- Joins an aluminium tube to a robot's tool flange at one end and to a tool changer at the other. The same part must fit both.
- Tool side, as ISO 9409-1-125-6-M10: an 80 mm recess 8 mm deep, six M10 threads on a 125 mm circle, and a 10 mm dowel on that circle at 30 degrees from a thread. The changer's body is 170 mm across. Datum: this face.
- Tube side: 100 mm outside, with a 70 mm mouth 12 mm deep, eight M8 threads on an 84 mm circle, and four 8 mm dowels midway between them.
- Peaks: 2,700 N m bending, 1,870 N m twist.
- Weight comes off the payload.
- Oil mist.
- Two on each robot, 800 a year.

Two screw circles have to be tightened from opposite sides. The M8 screws into the tube go in first, from the tool side, so their heads must vanish below that face. That sets the thickness at 16 mm: 7 mm under the head, 8 mm of head and 1 mm to spare. The M10 screws then go in from the tube side, where their heads clear the 100 mm tube by 4.5 mm.

I turn it from C45, since the screw heads pull hard on thin lands: bending puts about 14 kN on the worst M10, and 16 kN on the worst M8, whose head has only 7 mm under it.

The rim is 170 mm, like the changer. A 6 mm pilot enters the 80 mm recess and a plug 8 mm long enters the tube. The pilot is 79.88 mm, loose enough that the 10 mm dowel can set the angle without fighting it.

The eight counterbores and the four clearance holes over the dowels nick the pilot's edge, and enough of its round remains to centre it. A 40 mm bore saves some weight.

The model, in build123d:

```python
"""Tube flange."""

import math
from functools import cache, partial
from typing import NamedTuple
from build123d import *

class Drilled(NamedTuple):
    """A hole along -z of its place; tap and thread are the size and depth of its thread."""
    place: Location
    d: float
    depth: float
    tap: float = 0
    thread: float = 0
    flat: bool = False
    ream: bool = False


class Bolts(NamedTuple):
    """Cap screws across a joint face, whose z points to the heads; sunk is the depth of the counterbores."""
    face: Location
    spots: list
    size: int
    length: int
    grip: float
    sunk: float = 0

    def at(self, height, frame=Location()):
        return [frame.inverse() * self.face * Pos(x, y, height) for x, y in self.spots]

    def clear(self, frame):
        _, hole, head, _ = METRIC[self.size]
        bores = [Drilled(p, head + 2, self.sunk, flat=True) for p in self.at(self.grip + self.sunk, frame) if self.sunk]
        return bores + [Drilled(p, hole, self.grip + 1) for p in self.at(self.grip, frame)]

    def tapped(self, frame):
        return [tapped(p, self.size, self.length - self.grip) for p in self.at(0, frame)]

    def tapped_through(self, frame, wall):
        return [tapped(p, self.size, wall) for p in self.at(0, frame)]


class Turned(NamedTuple):
    """A turned piece from z = start: steps of (diameter, z at which it ends); its edges are chamfered.
    Reliefs in the bore and grooves outside are (diameter, from, to), and may have a corner radius."""
    start: float
    outside: list
    inside: list = []
    edge: float = 0.5
    reliefs: list = []
    grooves: list = []


class Teeth(NamedTuple):
    module: float
    count: int
    start: float
    end: float

    @property
    def tip(self):
        return self.module * (self.count + 2)

    @property
    def socket(self):
        """The bore in which a spline's socket is cut."""
        return round(self.module * (self.count - 2), 2)


def polar(radius, angle):
    return radius * math.cos(math.radians(angle)), radius * math.sin(math.radians(angle))


def circle(d, count, first=0):
    return [polar(d / 2, first + 360 * k / count) for k in range(count)]


def tapped(place, size, engaged):
    pitch = METRIC[size][0]
    return Drilled(place, size - pitch, engaged + 5 * pitch, size, engaged + 2 * pitch)


def ahead(x, y, z):
    """A place that looks along -x."""
    return Pos(x, y, z) * Rot(0, -90, 0)


def below(x, y, z):
    return Pos(x, y, z) * Rot(180, 0, 0)


METRIC = {3: (0.5, 3.4, 5.5, 2.5), 5: (0.8, 5.5, 8.5, 4), 6: (1, 6.6, 10, 5), 8: (1.25, 9, 13, 6), 10: (1.5, 11, 16, 8),
          12: (1.75, 13.5, 18, 10), 16: (2, 17.5, 24, 14), 20: (2.5, 22, 30, 17)}  # ISO 4762: pitch, clearance hole, head, key
SLIP = 0.04
BACKLASH, SPLINE_PLAY = 0.05, 0.05  # for gears and splines; this part has neither
RISER_H = 500
SHOULDER_X, SHOULDER_Z, ARM_L, ELBOW_RISE, FOREARM_L, HAND_L = 720, 570, 1075, 225, 1280, 235
ARM_LEAN, FOREARM_TILT = 30, 6
BASE = Pos(0, 0, RISER_H)  # the robot faces -x
ARM = BASE * Pos(-SHOULDER_X, 0, SHOULDER_Z) * Rot(0, ARM_LEAN, 0)  # z along the lower arm
ELBOW = ARM * Pos(0, 0, ARM_L) * Rot(0, FOREARM_TILT - ARM_LEAN, 0)
FORE = ELBOW * ahead(0, 0, ELBOW_RISE)  # z along the forearm, x up
WRIST = FORE * Pos(0, 0, FOREARM_L)
WRIST_BEND = 90 + FOREARM_TILT
HAND = WRIST * Rot(0, -WRIST_BEND, 0)  # z along the tool, x forward
TOOL_PILOT, TOOL_CIRCLE = 80, 125  # ISO 9409-1-125-6-M10
FLANGE = HAND * Pos(0, 0, HAND_L)
TUBE_L = 890
TUBE_FLANGE_T = 16
TUBE_PILOT = 70
PILOT_PLAY = 0.12  # it takes up the scatter of the dowel's place
TUBE_FLANGE = Turned(-6, [(TOOL_PILOT - PILOT_PLAY, 0), (170, TUBE_FLANGE_T), (TUBE_PILOT - SLIP, 24)], [(40, 24)], 1)
CHANGER_Z = 2 * TUBE_FLANGE_T + TUBE_L
CHANGER = FLANGE * Pos(0, 0, CHANGER_Z)
TOOL_BOLTS = Bolts(FLANGE, circle(TOOL_CIRCLE, 6), 10, 35, TUBE_FLANGE_T)
TOOL_DOWEL = polar(TOOL_CIRCLE / 2, 30)
CHANGER_BOLTS = TOOL_BOLTS._replace(face=CHANGER * Rot(180, 0, 0))
TUBE_BOLTS = [Bolts(bolts.face * below(0, 0, TUBE_FLANGE_T), circle(84, 8, 22.5), 8, 30, 7, 15) for bolts in (TOOL_BOLTS, CHANGER_BOLTS)]
TUBE_DOWELS = circle(84, 4)  # they take the 760 N m of the peak twist that friction leaves, at 90 MPa
TOP = Plane.XY
SIDE = Plane.XZ
CUT = Mode.SUBTRACT


def outline(points, plane=TOP):
    """A sketch through corners (x, y) or (x, y, radius)."""
    corners = []
    for before, here, after in zip(points[-1:] + points, points, points[1:] + points[:1]):
        p = Vector(*here[:2])
        if len(here) == 2:
            corners.append([p])
            continue
        u, v = (Vector(*before[:2]) - p).normalized(), (Vector(*after[:2]) - p).normalized()
        half = math.acos(u.dot(v)) / 2
        leg = here[2] / math.tan(half)
        corners.append([p + u * leg, p + (u + v).normalized() * (here[2] / math.sin(half) - here[2]), p + v * leg])
    edges = []
    for corner, after in zip(corners, corners[1:] + corners[:1]):
        if len(corner) == 3:
            edges.append(Edge.make_three_point_arc(*corner))
        if (after[0] - corner[-1]).length > 1e-6:
            edges.append(Edge.make_line(corner[-1], after[0]))
    face = Face(Wire(edges))
    return plane * (face if face.normal_at().Z > 0 else -face)


def disc(d, x=0, y=0, plane=TOP):
    return plane * Pos(x, y) * Face(Wire.make_circle(d / 2))


def oblong(x0, x1, y0, y1, r=0):
    return [(x, y, r) if r else (x, y) for x, y in ((x0, y0), (x1, y0), (x1, y1), (x0, y1))]


def polygon(across_flats, sides):
    return circle(across_flats / math.cos(math.pi / sides), sides, 180 / sides)


def spun(points, place=Location()):
    """A body of revolution about the z of a place, through (radius, z)."""
    return place * Solid.revolve(outline(points, SIDE), 360, Axis.Z)


def stepped(start, steps, edge, out):
    """The line (radius, z) of the outside (out = 1) or bore (out = -1) of a turned piece."""
    points = []
    for k, (d, end) in enumerate(steps):
        for z, along, other in ((steps[k - 1][1] if k else start, 1, k - 1), (end, -1, k + 1)):
            rise = out * (d - steps[other][0]) / 2 if 0 <= other < len(steps) else 2 * edge
            c, long = (min(edge, rise / 2),) * 2 if rise >= 0.8 else (rise, 0.8)  # a low step is all lead-in
            points += [(d / 2 - out * c, z), (d / 2, z + along * long)][::along] if d and c > 0 else [(d / 2, z)]
    return points


def section(t):
    """The half section of a turned piece."""
    points = stepped(t.start, t.outside, t.edge, 1) + stepped(t.start, t.inside or [(0, t.outside[-1][1])], t.edge, -1)[::-1]
    return outline(points, SIDE)


def half_tooth(teeth, r, play=0):
    """Half the angle that an involute tooth of 20 degrees takes at a radius."""
    m, pressure = teeth.module, math.radians(20)
    pitch = m * teeth.count / 2
    a = math.acos(min(1, pitch * math.cos(pressure) / r))
    return math.degrees((math.pi * m / 2 - BACKLASH + play) / (2 * pitch) + math.tan(pressure) - pressure - math.tan(a) + a)


def gear_outline(teeth, beyond=0):
    """The first tooth lies on +x; the flanks may run on beyond the tips."""
    m = teeth.module
    pitch = m * teeth.count / 2
    base, root, tip = pitch * math.cos(math.radians(20)), pitch - 1.25 * m, pitch + m + beyond
    half = partial(half_tooth, teeth)
    low, step, edges = max(base, root), 360 / teeth.count, []
    radii = [low + (tip - low) * f for f in (0, 0.1, 0.3, 0.62, 1)]
    for k in range(teeth.count):
        a = k * step
        for s in (-1, 1):
            edges.append(Edge.make_spline([Vector(polar(r, a + s * half(r))) for r in radii]))
            if low > root:
                edges.append(Edge.make_line(polar(root, a + s * half(low)), polar(low, a + s * half(low))))
        edges.append(Edge.make_three_point_arc(*(polar(tip, a + s * half(tip)) for s in (-1, 0, 1))))
        edges.append(Edge.make_line(polar(root, a + half(low)), polar(root, a + step - half(low))))
    face = Face(Wire(edges))
    return TOP.offset(teeth.start) * (face if face.normal_at().Z > 0 else -face)


def hob(teeth):
    """Cuts the gaps between the teeth."""
    extrude(disc(teeth.tip + 4, plane=TOP.offset(teeth.start)) - gear_outline(teeth, 0.2), teeth.end - teeth.start, mode=CUT)


def groove(t):
    """Cuts the reliefs and grooves of a turned piece."""
    rim = max(d for d, _ in t.outside)
    for ring in [(0, d / 2, *z) for d, *z in t.reliefs] + [(d / 2, rim, *z) for d, *z in t.grooves]:
        revolve(outline(oblong(*ring), SIDE), Axis.Z, mode=CUT)


def socket_outline(spline):
    m, pitch = spline.module, spline.module * spline.count / 2
    flank = [(r, half_tooth(spline, r, SPLINE_PLAY)) for r in (pitch - 1.1 * m, pitch, pitch + 1.2 * m)]
    return [polar(r, 360 * k / spline.count + s * a) for k in range(spline.count) for s in (-1, 1) for r, a in flank[::-s]]


def broach(cut):
    """Cuts a keyway, or the socket of a spline."""
    points = socket_outline(cut) if isinstance(cut, Teeth) else oblong(0, cut.reach, -cut.width / 2, cut.width / 2)
    extrude(outline(points, TOP.offset(cut.start)), cut.end - cut.start, mode=CUT)


def mill_flats(hexagon):
    plane = TOP.offset(hexagon.start)
    extrude(disc(1.3 * hexagon.across, plane=plane) - outline(polygon(hexagon.across, 6), plane), hexagon.end - hexagon.start, mode=CUT)


def drill(holes):
    """Cuts holes: threads at their major diameter, blind ends with the drill's point."""
    tools = []
    for h in holes:
        r, point = h.d / 2, 0 if h.flat or h.ream else 0.3 * h.d
        mouth = [(h.tap / 2, 0), (h.tap / 2, -h.thread), (r, -h.thread)] if h.tap else [(r, 0)]
        tools.append(spun([(0, 0), *mouth, (r, -h.depth), (0, -h.depth - point)], h.place))
    add(tools, mode=CUT)


def turned_piece(shape, holes=(), rims=(), socket=None, hexagon=None):
    """A turned piece, with its hobbed rims, its keyway or spline socket, its flats and its holes."""
    with BuildPart() as piece:
        revolve(section(shape), Axis.Z)
        groove(shape)
        for teeth in rims:
            hob(teeth)
        if socket:
            broach(socket)
        if hexagon:
            mill_flats(hexagon)
        if holes:
            drill(holes)
    return piece.part


def dowel_holes(face, spots, d, depth):
    return [Drilled(face * Pos(*xy), d, depth, ream=True) for xy in spots]


TUBE_FLANGE_HOLES = (TOOL_BOLTS.clear(FLANGE) + TUBE_BOLTS[0].clear(FLANGE) + [Drilled(Pos(*TOOL_DOWEL, TUBE_FLANGE_T), 10, TUBE_FLANGE_T + 2, ream=True)]
                     + [Drilled(below(*xy, TUBE_FLANGE.start), 10, 0.5 - TUBE_FLANGE.start, flat=True) for xy in TUBE_DOWELS] + dowel_holes(Pos(0, 0, TUBE_FLANGE_T), TUBE_DOWELS, 8, TUBE_FLANGE_T + 2))


@cache
def make_tube_flange():
    return turned_piece(TUBE_FLANGE, TUBE_FLANGE_HOLES)


result = make_tube_flange()
```
